- Purpose: gives the arched back of a ukulele a wider glue edge along the right side, and supports two back braces.
- Datum: tail end of the centreline, on the soundboard's outer face.
- Side's inner face: starts 31.6 mm out and 4.2 mm up, heading 11°, then arcs (radius/angle) 60.5/97°, 157.5/18°, 29.5/63° reversed, 136.5/10°, 45.5/101°.
- Back's inner face: crest 55.2 mm deep at the tail, falling 1.7° toward the neck, arched across at about 4,600 mm radius.
- Brace ends: at 61 and 144 mm, 5 mm wide, 3 mm high, 0.2 mm short of the side.
- Each end may push forward, into the body, with up to 50 N when the player leans on the back beside it.
- Blocks reach 30.5 mm from the centreline at the tail and 22.5 mm at the neck.
- 40 needed yearly.

The difficult edge is the one under the back, which slopes and is arched as well. I don't try to bend that shape. Three 1 mm mahogany plies are glued over a form as a plain strip, 3 mm thick in all, and the glue edge is routed to the slope and arch afterwards. The thin plies strain by at most 1.7 % at the waist, where a solid strip would reach 4.8 %.

The front edge lies in a plane 7 mm below the crest of the back's inner face. As the arch falls 0.7 mm toward the widest part, the lining is 6.3 mm high there. Notches 5.1 mm wide take the brace ends with 0.1 mm for glue. At the lower brace the notch leaves 3.3 mm of wood under its floor. The full 50 N on about 13 mm² is 3.8 MPa, which mahogany carries across the grain.

The model, in CadQuery:

```python
"""Right back lining."""

from math import copysign, cos, radians, sin, sqrt, tan
import cadquery as cq

BOUTS = [(146, 11), (62, 97), (159, 18), (28, -63), (138, 10), (47, 101), (185, 6)]
TAIL_FLAT = 4
TAIL_DEPTH, BACK_SLOPE, ARCH_R = 57, 1.7, 4600
PLATE_T, SIDE_T = 1.8, 1.5
LINING_T = 3
LINING_H = 7
BRACE_W = 5
BRACE_END = 3
BACK_BRACES = (144, 61)
BRACE_PLAY, NOTCH_PLAY = 0.2, 0.1  # from a brace's end to the side; for the glue across its notch


def rim(inset=0):
    """The bouts of the right half of the outline, from tail to neck, so far inside it.

    Each is its radius (negative if it bends outwards), its centre, and its start, middle and end.
    """
    arcs = []
    end, heading = (TAIL_FLAT, inset), 0
    for radius, angle in BOUTS:
        r = copysign(radius, angle) - inset
        start = end
        cx = start[0] - r * sin(radians(heading))
        cy = start[1] + r * cos(radians(heading))
        middle, end = (
            (cx + r * sin(radians(h)), cy - r * cos(radians(h)))
            for h in (heading + angle / 2, heading + angle)
        )
        arcs.append((r, (cx, cy), start, middle, end))
        heading += angle
    return arcs


def rim_at(y, inset):
    """The X at which the rim crosses y."""
    for r, (cx, cy), start, _, end in rim(inset):
        if start[1] <= y <= end[1]:
            return cx + copysign(sqrt(r**2 - (y - cy) ** 2), r)
    raise ValueError("y lies beyond the bouts")


BODY_L = rim()[-1][-1][1]
BACK = cq.Location((0, 0, TAIL_DEPTH), (1, 0, 0), -BACK_SLOPE)


def strip(inset, thickness, span=slice(None)):
    """A bent strip along the right half of the rim, seen on its edge."""
    outer, inner = rim(inset)[span], rim(inset + thickness)[span]
    face = cq.Workplane("XY").moveTo(*outer[0][2])
    for _, _, _, middle, end in outer:
        face = face.threePointArc(middle, end)
    face = face.lineTo(*inner[-1][4])
    for _, _, start, middle, _ in reversed(inner):
        face = face.threePointArc(middle, start)
    return face.close()


def under_arch(depth, height):
    """The layer of such a height that lies under the back's arch, taken so far under its outer face."""
    half = BODY_L / 2
    edge = sqrt((ARCH_R - depth) ** 2 - half**2) - ARCH_R
    layer = (
        cq.Workplane("XZ", origin=(0, -TAIL_FLAT, 0))
        .moveTo(-half, -depth - height)
        .lineTo(half, -depth - height)
        .lineTo(half, edge)
        .threePointArc((0, -depth), (-half, edge))
        .close()
        .extrude(-BODY_L - 2 * TAIL_FLAT)
    )
    return layer.val().moved(BACK)


def depth_at(x, y, under=0):
    """Z of the back, so far under its outer face."""
    return TAIL_DEPTH - y * tan(radians(BACK_SLOPE)) - under - ARCH_R + sqrt(ARCH_R**2 - x**2)


LINING_SPAN = slice(1, -1)  # from block to block


def on_back(y):
    return cq.Location((0, y, depth_at(0, y, PLATE_T)), (1, 0, 0), -90 - BACK_SLOPE)


def brace_end(y):
    """The half length of the brace at y, and how far the arch falls to its end."""
    half = min(rim_at(y + s * BRACE_W / 2, SIDE_T) for s in (-1, 0, 1)) - BRACE_PLAY
    return half, depth_at(0, y) - depth_at(half, y)


def notch(y):
    """The seat for the brace at y: the brace's end bears on its floor, and is glued between its flanks."""
    half, rise = brace_end(y)
    seat = (
        cq.Workplane("XY")
        .box(4 * LINING_T, LINING_H, BRACE_W + NOTCH_PLAY)
        .translate((half, rise + BRACE_END - LINING_H / 2, 0))
    )
    return seat.val().moved(on_back(y))


def make_right_back_lining():
    lining = strip(SIDE_T, LINING_T, LINING_SPAN).extrude(TAIL_DEPTH)
    lining = lining.intersect(under_arch(PLATE_T, LINING_H))
    for y in BACK_BRACES:
        lining = lining.cut(notch(y))
    return lining


result = make_right_back_lining()
```
